Design the level shelf that holds the upper ends of a harvester head's roller-arm pins and supports its upper knives.

- Datum: centreline, and front face of the spine; y runs rearward.
- Arm pins: 50 mm, at x ±342, y −12. Each pushes sideways with up to 85 kN.
- Knife pins: 40 mm, at x ±183, y 88.
- Spine plate: 15 mm thick, flat to x ±125, then rolled 32° forward on a 200 mm inside radius; its rear face ends at x ±300.
- Back plate: front face at y 222. Upright posts stand at x ±235 to ±260.
- Guards pass round the arm pins at 66.4 mm radius.
- Beyond x ±350 a tilting arch begins at y 186, with a 30 mm buffer before it.
- Outdoor use, shock loads; 300 a year.

All four pins need fixed centres, so one plate across the whole head holds them, rather than a bracket on each side.

It is 20 mm S355. An arm pin's 85 kN on 50 × 20 mm of bore gives 85 MPa, well inside the steel's yield. Laser cutting makes the outline; the pin bores are finished in line with the other shelves after welding, because weld shrinkage would otherwise misalign them.

The front edge follows the back of the spine plate for a continuous weld. Round each arm pin the edge is an arc of 66.4 mm radius, on which the guard seats. Outboard, the shelf stops at y 156 and leaves the buffer its 30 mm; under and between the posts it runs back to y 222 to meet the back plate. The outline is symmetrical, so the plate can be laid either way up.

CAD program (CadQuery, mm):

```python
"""High shelf."""

from math import atan2, cos, degrees, dist, radians, sin

import cadquery as cq

SPINE_T, TROUGH_X, TROUGH_R, WING = 15, 125, 200, 32  # the front plate is flat in the middle and rolled forward into two wings
BACK_Y = 222
BACK_HALF = 235
POST_T = 25  # the side posts hold the top plate and the anchors of the upper knives' cylinders
SHELF_T = 20
SKIN_T = 8
BUFFER_H = 30
PIVOT = (342, -12)
ARM_PIN = 50
KNIFE_PIVOT = (183, 88)
KNIFE_PIN = 40
ARCH_Y = 186


def toward(r, angle, about=(0, 0)):
    return (about[0] + r * cos(radians(angle)), about[1] + r * sin(radians(angle)))


def heading(a, b):
    return degrees(atan2(b[1] - a[1], b[0] - a[0]))


def crossing(a, way_a, b, way_b):
    return toward(dist(a, b) * sin(radians(way_b - heading(a, b))) / sin(radians(way_b - way_a)), way_a, a)


ROLL_END = TROUGH_X + radians(WING) * (TROUGH_R + SPINE_T / 2)  # measured in the flat


def wing(s, behind=0):
    """The point of the plan that lies s along the right wing of the front plate."""
    return toward(s - ROLL_END, -WING, toward(TROUGH_R + behind, 90 - WING, (TROUGH_X, -TROUGH_R)))


TANGENT = crossing(wing(ROLL_END), -WING, PIVOT, 90 - WING)
RIM_R = round(dist(TANGENT, PIVOT) - SKIN_T, 1)  # inside the rims that guard the pivots
RIM_X = PIVOT[0] + RIM_R
RIM_CORNER = toward(RIM_R / cos(radians(45 + WING / 2)), -45 - WING / 2, PIVOT)
WING_END = round(ROLL_END + dist(wing(ROLL_END), TANGENT)) - 12
RIM_START = crossing(RIM_CORNER, -WING, wing(WING_END), 90 - WING)
BUFFER_Y = ARCH_Y - BUFFER_H

right_half = (
    cq.Workplane("XY")
    .moveTo(0, SPINE_T)
    .lineTo(TROUGH_X, SPINE_T)
    .threePointArc(
        toward(TROUGH_R + SPINE_T, 90 - WING / 2, (TROUGH_X, -TROUGH_R)),
        wing(ROLL_END, SPINE_T),
    )
    .lineTo(*wing(WING_END, SPINE_T))
    .lineTo(*RIM_START)
    .lineTo(*toward(RIM_R, -90 - WING, PIVOT))
    .threePointArc(toward(RIM_R, -45 - WING / 2, PIVOT), (RIM_X, PIVOT[1]))
    .lineTo(RIM_X, BUFFER_Y)
    .lineTo(290, BUFFER_Y)
    .lineTo(BACK_HALF + POST_T, BACK_Y)
    .lineTo(0, BACK_Y)
    .close()
    .extrude(SHELF_T)
    .edges(cq.selectors.NearestToPointSelector((290, BUFFER_Y, SHELF_T / 2)))
    .fillet(20)
    .faces(">Z")
    .workplane(origin=(0, 0, SHELF_T))
    .pushPoints([PIVOT])
    .hole(ARM_PIN)
    .faces(">Z")
    .workplane(origin=(0, 0, SHELF_T))
    .pushPoints([KNIFE_PIVOT])
    .hole(KNIFE_PIN)
)

result = right_half.union(right_half.mirror("YZ"))
```
